Metal brackets must be anchored to the stretchy cloth of a powered glove, without anything hard reaching the finger inside. This part is the link between the two. Its top face is the datum.

- Below: neoprene cloth, 1.5 or 2 mm thick, with the finger under it.
- Above: a bracket base 13 mm long, 8 or 11 mm wide and 1.5 mm thick. It has a 7.0 x 2.6 mm slot in its middle, lengthwise along the finger.
- A cover, 15 x 17 mm outside with 1 mm walls, stands on this part's edge. Its roof is 2.2 mm up.
- Worst load: 14.4 N along the finger, 12 mm above the datum, in either direction.
- The bracket must not turn or rattle.
- Sweat, wiping and daily flexing of the cloth.
- 19 in each glove, 380,000 a year.

The load tries to tip the plate, so its stitches should lie far apart. The plate fills the cover's 15 x 17 mm outline, and 14 needle holes of 1.2 mm run round it, five along each end. With the plate 1.2 mm thick, the tipping moment is 14.4 x 13.2 = 190 N mm. From the far edge to the end row is 12.9 mm, so five stitches share about 15 N, or 3 N each.

The plate lies on the outside of the cloth, which pads the finger. Its lower edge is rounded to 0.5 mm. A groove 1.6 mm wide and 0.3 mm deep leads the thread under the bracket.

An oblong stud, 6.8 x 2.4 mm, fills the slot and stops the bracket from turning. It is heat-staked to a head of 8.2 x 3.8 mm, 0.6 mm high, which ends 0.1 mm under the cover's roof. A screw head would not fit there. ABS moulds and stakes well.

The part in OpenSCAD (millimetres):

```openscad
// Backing plate. Sewn onto the outside of the cloth, which pads the skin against it; the thread lies in a groove. Its stud is heat-staked over the bracket's base.

$fn = 96;
eps = 0.01;

STRIP = 1.5;
BLOCK_L = 15;
BLOCK_W = 17;
BLOCK_R = 1;
STUD_L = 6.8;
STUD_W = 2.4;
STUD_LAP = 0.7;
STUD_HEAD_H = 0.6;
STUD_CHAMFER = 0.3;
BACKING_H = 1.2;
BACKING_EDGE = 0.5;
BACKING_TAPER = 1;
NEEDLE_D = 1.2;
NEEDLE_X = [2.4, 5.4];
NEEDLE_Y = [0, 3.2, 6.4];
GROOVE_W = 1.6;
GROOVE_DEPTH = 0.3;
NEEDLE_HOLES = [
    for (x = NEEDLE_X, y = NEEDLE_Y)
        if (x == NEEDLE_X[1] || y == NEEDLE_Y[2])
            for (i = [-1, 1], j = y == 0 ? [1] : [-1, 1]) [i * x, j * y]
];
staked = true;

module rounded_rectangle(l, w, r) {
    offset(r) square([l - 2 * r, w - 2 * r], center = true);
}

module slot(l, w) {
    hull()
        for (i = [-1, 1])
            translate([i * (l - w) / 2, 0]) circle(d = w);
}

function slot_area(l, w) = (l - w) * w + PI * w * w / 4;

// One corner of the block: drafted side, rounded lower edge
module block_corner() {
    arc_x = BLOCK_R - (BACKING_H - BACKING_EDGE) * tan(BACKING_TAPER) - BACKING_EDGE / cos(BACKING_TAPER);
    arc_z = BACKING_EDGE - BACKING_H;
    steps = 24;
    rotate_extrude()
        polygon([
            [0, -BACKING_H],
            for (k = [steps:-1:0])
                let (a = BACKING_TAPER + (90 - BACKING_TAPER) * k / steps)
                    [arc_x + BACKING_EDGE * cos(a), arc_z - BACKING_EDGE * sin(a)],
            [BLOCK_R, 0],
            [0, 0]
        ]);
}

module block() {
    hull()
        for (i = [-1, 1], j = [-1, 1])
            translate([i * (BLOCK_L / 2 - BLOCK_R), j * (BLOCK_W / 2 - BLOCK_R), 0])
                block_corner();
}

module groove() {
    x = 2 * NEEDLE_X[1];
    y = 2 * NEEDLE_Y[2];
    translate([0, 0, -GROOVE_DEPTH])
        linear_extrude(GROOVE_DEPTH + eps)
            difference() {
                rounded_rectangle(x + GROOVE_W, y + GROOVE_W, GROOVE_W / 2);
                rounded_rectangle(x - GROOVE_W, y - GROOVE_W, GROOVE_DEPTH);
            }
}

module staked_stud() {
    translate([0, 0, -eps])
        linear_extrude(STRIP + 2 * eps) slot(STUD_L, STUD_W);
    translate([0, 0, STRIP])
        linear_extrude(STUD_HEAD_H) slot(STUD_L + 2 * STUD_LAP, STUD_W + 2 * STUD_LAP);
}

// Before staking, the stud holds the material of its head
module raw_stud() {
    h = STRIP + 0.05 + STUD_HEAD_H
        * slot_area(STUD_L + 2 * STUD_LAP, STUD_W + 2 * STUD_LAP) / slot_area(STUD_L, STUD_W);
    hull() {
        translate([0, 0, -eps])
            linear_extrude(h - STUD_CHAMFER + eps) slot(STUD_L, STUD_W);
        for (i = [-1, 1])
            translate([i * (STUD_L - STUD_W) / 2, 0, h - STUD_CHAMFER])
                cylinder(h = STUD_CHAMFER, r1 = STUD_W / 2, r2 = STUD_W / 2 - STUD_CHAMFER);
    }
}

difference() {
    block();
    groove();
    for (p = NEEDLE_HOLES)
        translate([p[0], p[1], -BACKING_H - eps])
            cylinder(h = BACKING_H + 2 * eps, d = NEEDLE_D);
}
if (staked)
    staked_stud();
else
    raw_stud();
```
